We are coupling a 400 W servomotor straight to a strain wave reducer, and something has to join and align them. The two axes may be 0.02 mm apart at most.

Take the motor's face as datum. It has a 40 mm pilot, 2.5 mm high, and six clearance holes for M4 on an 82 mm circle. The shaft is 14 mm in diameter and 21 mm long, with a 16 mm collar up to 2.8 mm.

The reducer's case has a 62 H7 bore in its end face, six M4 threads on the same 82 mm circle, and an O-ring of 67 mm bore in a groove in that face. Its input hub begins 3 mm inside the face and needs 10 mm of shaft.

The reducer's grease must not reach the motor's brake. The joined unit goes in through a 90 mm bore. Peak motor torque is 3.8 N m; 1,500 a year.

Alignment decides this part, so it is a disc turned from 6061-T6 with a seat for the motor on one side and a spigot for the reducer on the other. Fixed sizes with 0.02 mm of clearance each would miss the limit: a 62 H7 bore may be 0.03 mm over, and the axes can then lie 0.01 + 0.025 = 0.035 mm apart. So each disc is turned to the measured pilot and bore of its own motor and reducer, with 0.005 to 0.015 mm of clearance at each. That puts the axes 0.0075 + 0.0075 = 0.015 mm apart at most and leaves 0.005 mm for the lathe's own error. To keep within that, seat and spigot are turned in one chucking: the bar is held beyond the spigot, which a grooving tool turns from behind the disc. The program draws the middle of the range for mates of nominal size, 40.01 and 61.99 mm. Motor, disc and reducer are marked as a set, and a new motor or reducer takes a new disc.

The shaft sets the thickness: 21 mm, less 10 in the hub and 3 to reach it, leaves 8 mm. That also suits the inside, where 3 mm takes the motor's pilot and 5 mm a 14 x 24 x 5 lip seal. The seal runs on the plain shaft just past its collar. The spigot is 2 mm long and stays 1 mm clear of the turning hub.

The flat face outside the spigot closes on the reducer's O-ring, so grease has no way out there either. Six 4.5 mm holes let the motor's screws pass straight through into the reducer. At 89.5 mm across, the disc slips through the 90 mm bore.

The part in build123d (millimetres):

```python
"""J2 adapter."""

import math
from collections import namedtuple
from build123d import *

Flat = namedtuple("Flat", "name side level top corners")
Pocket = namedtuple("Pocket", "name side level top outline")
Bore = namedtuple("Bore", "name side level top d at lead", defaults=((0, 0), 0))
Groove = namedtuple("Groove", "name side level top at radius width angles")
Drilled = namedtuple("Drilled", "name side level points d depth head top sink", defaults=(0, None, 0))
Tapped = namedtuple("Tapped", "name side level points d depth")


def polar(d, angles, at=(0, 0)):
    """Points on a circle of diameter d."""
    return [(at[0] + d / 2 * math.cos(math.radians(a)), at[1] + d / 2 * math.sin(math.radians(a))) for a in angles]


def spaced(count, first=0):
    return tuple(first + 360 * k / count for k in range(count))


def oblong(u0, v0, u1, v1, r):
    return [(u0, v0, r), (u1, v0, r), (u1, v1, r), (u0, v1, r)]


PITCH = {2: 0.4, 2.5: 0.45, 3: 0.5, 4: 0.7, 5: 0.8, 8: 1.25}
CLEAR = {2: 2.4, 2.5: 2.9, 3: 3.4, 4: 4.5, 5: 5.5, 8: 9}  # ISO 273, medium
DRILL_POINT = 140
TAP_RUNOUT = 3  # pitches drilled past a thread
TRUE_FIT = 0.01  # of seat and spigot, each turned to its measured mate with 0.005 to 0.015 of clearance: 0.015 off centre at most
Motor = namedtuple("Motor", "flats corners flange_flats flange_d flange_t pcd angles screw tapped pilot pilot_h shaft shaft_l stator brake encoder encoder_d socket_x socket_z")
MOTOR_400 = Motor(80, 74, 90, 89, 6, 82, spaced(6), 4, False, 40, 2.5, 14, 21, 38, 20, 10, 40, 21, -63)
Gear = namedtuple("Gear", "hub_d hub_pcd hub_angles screw od pcd angles front back body_d length mesh_d lid shaft_d bore shaft_from shaft_to")
SIDE_FREE = (20, 60, 120, 160, 200, 240, 300, 340)
GEAR_1 = Gear(85, 77, spaced(12, 15), 4, 110, 102, spaced(12, 15), 12, 21, 90, 41, 63.5, 3, 42, 29, -16, 38.5)
GEAR_2 = Gear(85, 77, spaced(12, 15), 4, 110, 102, spaced(12, 15), 12, 21, 90, 29, 63.5, 3, 24, 0, 4, 26)
GEAR_4 = Gear(60, 54, SIDE_FREE, 3, 80, 74, SIDE_FREE, 13, 20, 64, 32, 43.2, 3, 28, 19, -22, 29.5)
GEAR_6 = Gear(38, 30, (75, 105, 165, 195, 255, 285), 3, 64, 57, (15, 45, 135, 165, 195, 225, 315, 345), 8, 13.5, 47, 25, 35.6, 9, 14, 0, 16, 26.5)
MOUTH = {GEAR_1: 43, GEAR_2: 62, GEAR_4: 29, GEAR_6: 37}  # H7 in the case's back, for the spigot of a cable sleeve or a motor adapter
SPIGOT = 2
J2_ADAPTER_T = 8
J2_SEAL = (14, 24, 5)
SIDES = {"+X": (1, 0, 0), "-X": (-1, 0, 0), "+Y": (0, 1, 0), "-Y": (0, -1, 0), "+Z": (0, 0, 1), "-Z": (0, 0, -1)}


def point(side, level, p):
    k = "XYZ".index(side[-1])
    return Vector(*p[:k], level, *p[k:2])


def spot(side, level, p=(0, 0)):
    """A place on a face, with its z axis pointing out of that side."""
    return Plane(point(side, level, p), x_dir=(0, 1, 0) if side[1] == "X" else (1, 0, 0), z_dir=SIDES[side]).location


def spots(side, level, points):
    return [spot(side, level, p) for p in points]


def corners_of(outline):
    """For each corner of an outline: where its arc starts, its middle, its end and its centre."""
    found = []
    for before, corner, after in zip(outline[-1:] + outline[:-1], outline, outline[1:] + outline[:1]):
        p, r = Vector(*corner[:2]), corner[2]
        a, b = (Vector(*before[:2]) - p).normalized(), (Vector(*after[:2]) - p).normalized()
        half, inward = math.acos(a.dot(b)) / 2, (a + b).normalized()
        found.append([tuple(v)[:2] for v in (p + a * r / math.tan(half), p + inward * (r / math.sin(half) - r), p + b * r / math.tan(half), p + inward * r / math.sin(half))])
    return found


def wire(axis, level, outline):
    corners, edges = [[point(axis, level, p) for p in c] for c in corners_of(outline)], []
    for (start, middle, end, _), following in zip(corners, corners[1:] + corners[:1]):
        if (end - start).length > 1e-6:
            edges.append(Edge.make_three_point_arc(start, middle, end))
        if (following[0] - end).length > 1e-6:
            edges.append(Edge.make_line(end, following[0]))
    return Wire(edges)


def grown(outline, by):
    """An anticlockwise outline moved outward."""
    out = []
    for before, corner, after in zip(outline[-1:] + outline[:-1], outline, outline[1:] + outline[:1]):
        p = Vector(*corner[:2])
        a, b = (p - Vector(*before[:2])).normalized(), (Vector(*after[:2]) - p).normalized()
        p += Vector(a.Y + b.Y, -a.X - b.X) * by / (1 + a.dot(b))
        out.append((p.X, p.Y, corner[2] and corner[2] + by * math.copysign(1, a.cross(b).Z)))
    return out


def prism(axis, start, end, outline, draft=0):
    """An outline drawn from start to end along an axis, widening by the draft angle."""
    if draft:
        return Solid.make_loft([wire(axis, start, outline), wire(axis, end, grown(outline, abs(end - start) * math.tan(math.radians(draft))))], True)
    return Solid.extrude(Face(wire(axis, start, outline)), point(axis, end - start, (0, 0)))


def lathed(profile):
    """A solid of revolution about z from corners (diameter, z)."""
    return Solid.revolve(Face(Wire.make_polygon([(d / 2, 0, z) for d, z in profile])), 360, Axis.Z)


def tap_drill(d):
    return round(d - PITCH[d] + 1e-6, 2)


def cutters(f):
    """The solids that a machined feature takes away."""
    if isinstance(f, Flat):
        return [prism(f.side, f.level, f.top, oblong(*f.corners, 0))]
    if isinstance(f, Pocket):
        return [prism(f.side, f.level, f.top, f.outline)]
    if isinstance(f, Bore):
        h = abs(f.top - f.level)
        mouth = [(f.d, h - f.lead), (f.d + 2 * f.lead, h)] if f.lead else [(f.d, h)]
        return [spot(f.side, f.level, f.at) * lathed([(0, 0), (f.d, 0), *mouth, (0, h)])]
    if isinstance(f, Groove):
        spine = polar(2 * f.radius, (f.angles[0], sum(f.angles) / 2, f.angles[1]), f.at)
        return [Solid.extrude(Face(bean(f.level, spine, f.width / 2, f.side)), point(f.side, f.top - f.level, (0, 0)))]
    cone = 0.5 / math.tan(math.radians(DRILL_POINT / 2))
    if isinstance(f, Drilled):
        h = abs(f.top - f.level) if f.head else 0
        mouth = [(0, h), (f.head, h), (f.head, 0), (f.d, 0)] if f.head else [(0, 0), (f.sink, 0), (f.d, (f.d - f.sink) / 2)] if f.sink else [(0, 0), (f.d, 0)]
        profile = [*mouth, (f.d, -f.depth), (0, -f.depth - cone * f.d)]
    else:
        core, deep = (tap_drill(f.d), f.depth + TAP_RUNOUT * PITCH[f.d]) if isinstance(f, Tapped) else (round(f.d - 0.2, 1), f.depth + 1)
        profile = [(0, 0), (f.d, 0), (f.d, -f.depth), (core, -f.depth), (core, -deep), (0, -deep - cone * core)]
    return [place * lathed(profile) for place in spots(f.side, f.level, f.points)]


def machine(*features):
    """Takes machined features off the part that is being built."""
    for feature in features:
        add(cutters(feature), mode=Mode.SUBTRACT, clean=False)


def bean(level, spine, r, axis="Y"):
    """A curved slot of half width r at that level, along the arc through three points."""
    arc = Edge.make_three_point_arc(*(point(axis, level, p) for p in spine))
    left, right = ([arc @ t + (arc % t).cross(point(axis, way * r, (0, 0))) for t in (0, 0.5, 1)] for way in (1, -1))
    return Wire([Edge.make_three_point_arc(*left), Edge.make_three_point_arc(left[2], arc @ 1 + (arc % 1) * r, right[2]),
                 Edge.make_three_point_arc(*right[::-1]), Edge.make_three_point_arc(right[0], arc @ 0 - (arc % 0) * r, left[0])])


def chamfered(steps, inward):
    """Corners of a stepped surface (diameter, from z, to z), with a lead-in on each proud edge."""
    way, out = (1 if inward else -1), []
    for k, (d, z0, z1) in enumerate(steps):
        proud = [not 0 <= i < len(steps) or (steps[i][0] - d) * way > 0 for i in (k - 1, k + 1)]
        out += [(d + way * 0.6, z0), (d, z0 + 0.3)] if proud[0] else [(d, z0)]
        out += [(d, z1 - 0.3), (d + way * 0.6, z1)] if proud[1] else [(d, z1)]
    return out


def turned_piece(outside, bore, cuts):
    with BuildPart() as piece:
        with BuildSketch(Plane.XZ):
            Polygon(*[(d / 2, z) for d, z in chamfered(outside, False) + chamfered(bore, True)[::-1]], align=None)
        revolve(axis=Axis.Z)
        machine(*cuts)
    return piece.part


J2_ADAPTER_SIZES = ([(GEAR_2.body_d - 0.5, 0, J2_ADAPTER_T), (MOUTH[GEAR_2] - TRUE_FIT, J2_ADAPTER_T, J2_ADAPTER_T + SPIGOT)],
                    [(MOTOR_400.pilot + TRUE_FIT, 0, 3), (J2_SEAL[1], 3, 3 + J2_SEAL[2]), (J2_SEAL[0] + 3, 3 + J2_SEAL[2], J2_ADAPTER_T + SPIGOT)],
                    [Drilled("screw holes", "-Z", 0, polar(MOTOR_400.pcd, MOTOR_400.angles), CLEAR[4], J2_ADAPTER_T + 1)])

result = turned_piece(*J2_ADAPTER_SIZES)
```
